This is the rigid core of a robot vacuum cleaner's drive wheel. A soft tyre, 70 mm outside, 18 wide and with tread grooves 1.8 deep, is formed round it afterwards and needs at least 2 mm of rubber under the grooves.

Datum: wheel axis = z, with z 0 at the face toward the gearbox, mm. The steel axle enters from that side. Its seat is 4.6 across and ends at z 13, with a knurl from z 4 to 12. An M2.5 screw with a 5 mm head goes into the axle's end from outside and must not stand proud of z 18. The gearbox has a collar 12.4 across that ends at z −0.6.

The wheel carries 15 N and turns at about 70 rpm with up to 0.3 N m. It meets dust, hair and door strips. Make 120,000 a year.

0.3 N m on a 4.6 mm seat is 130 N at its surface. Spread over 8 mm of knurl, that is only 1.1 MPa, so plain ABS can take the drive without a metal insert. The bore grips with 0.04 mm of press from z 4 to 13 and widens toward the mouth to lead the axle in.

The hub is an injection moulding: a rim 62 mm across, a 2 mm disc at the outer face and a 9.8 mm boss in the middle, with six ribs between boss and rim. The rim leaves 4 mm for the tyre, so 2.2 mm of rubber remain under the grooves. It tapers by 1 degree to leave the mould.

The hollows between the ribs open toward the gearbox, so the outer face stays closed but for the screw. The screw's head sits in a recess 3.5 mm deep and clamps a 1.5 mm floor against the axle's end.

CAD program (CadQuery, mm):

```python
"""Wheel hub. z = 0 faces the gearbox. It is pressed on the axle's knurl, as far as its end."""

import math
import cadquery as cq

PLATE = 2  # disc and rim
RIB = 1.4
DRAFT = 1  # degrees, rim and boss
RIB_DRAFT = 0.6  # degrees, ribs, screw recess and the bore's mouth
ROOT = 0.5
HUB_PRESS = 0.04
MOTOR_CLEAR = 2.8
WHEEL_W = 18
RIM_D = 62
WHEEL_GAP = 3
AXLE_TO = 16
SEAT_D = 4.6
SEAT_LAND = 9
BOSS_D = 9.8
RECESS_D = 6.4


def tan(angle):
    return math.tan(math.radians(angle))


def turned(points):
    """The solid of revolution about z with this (radius, z) profile."""
    return cq.Workplane("XZ").polyline(points).close().revolve(360, (0, 0), (0, 1))


reach = AXLE_TO - WHEEL_GAP
floor = WHEEL_W - PLATE
rib_end = WHEEL_W / 2

# Rim, disc and boss, with the seams turned to lie between the spokes
hub = (
    turned(
        [
            (0, 0),
            (BOSS_D / 2 - floor * tan(DRAFT), 0),
            (BOSS_D / 2, floor),
            (RIM_D / 2 - PLATE - floor * tan(DRAFT), floor),
            (RIM_D / 2 - PLATE, 0),
            (RIM_D / 2, 0),
            (RIM_D / 2 - WHEEL_W * tan(DRAFT), WHEEL_W),
            (0, WHEEL_W),
        ]
    )
    .faces(">Z[-2]")
    .edges()
    .fillet(PLATE / 2)
    .rotate((0, 0, 0), (0, 0, 1), 30)
)

# Spokes
tip = RIB / 2 - (floor - rib_end) * tan(RIB_DRAFT)
spoke = (
    cq.Workplane("YZ", origin=(4, 0, 0))
    .polyline([(-RIB / 2, floor), (-tip, rib_end), (tip, rib_end), (RIB / 2, floor)])
    .close()
    .extrude(RIM_D / 2 - 1 - 4)
)
for i in range(6):
    hub = hub.union(spoke.rotate((0, 0, 0), (0, 0, 1), 60 * i))

# A fillet in each corner that the spokes make; their long free edges stay sharp
hub = (
    hub.faces("%PLANE")
    .filter(lambda f: rib_end - 1 < f.Center().z < floor - 1)
    .edges()
    .filter(lambda e: not (e.geomType() == "LINE" and e.Center().z < rib_end + 1))
    .fillet(ROOT)
    .mirror("XZ")
)

# Axle seat, clearance for the screw and recess for its head
seat_r = (SEAT_D - HUB_PRESS) / 2
step = reach - SEAT_LAND
recess = reach + 1.5
bore = turned(
    [
        (0, 0),
        (seat_r + step * tan(RIB_DRAFT), 0),
        (seat_r, step),
        (seat_r, reach),
        (MOTOR_CLEAR / 2, reach),
        (MOTOR_CLEAR / 2, recess),
        (RECESS_D / 2 - (WHEEL_W - recess) * tan(RIB_DRAFT), recess),
        (RECESS_D / 2, WHEEL_W),
        (0, WHEEL_W),
    ]
)

result = hub.cut(bore)
```
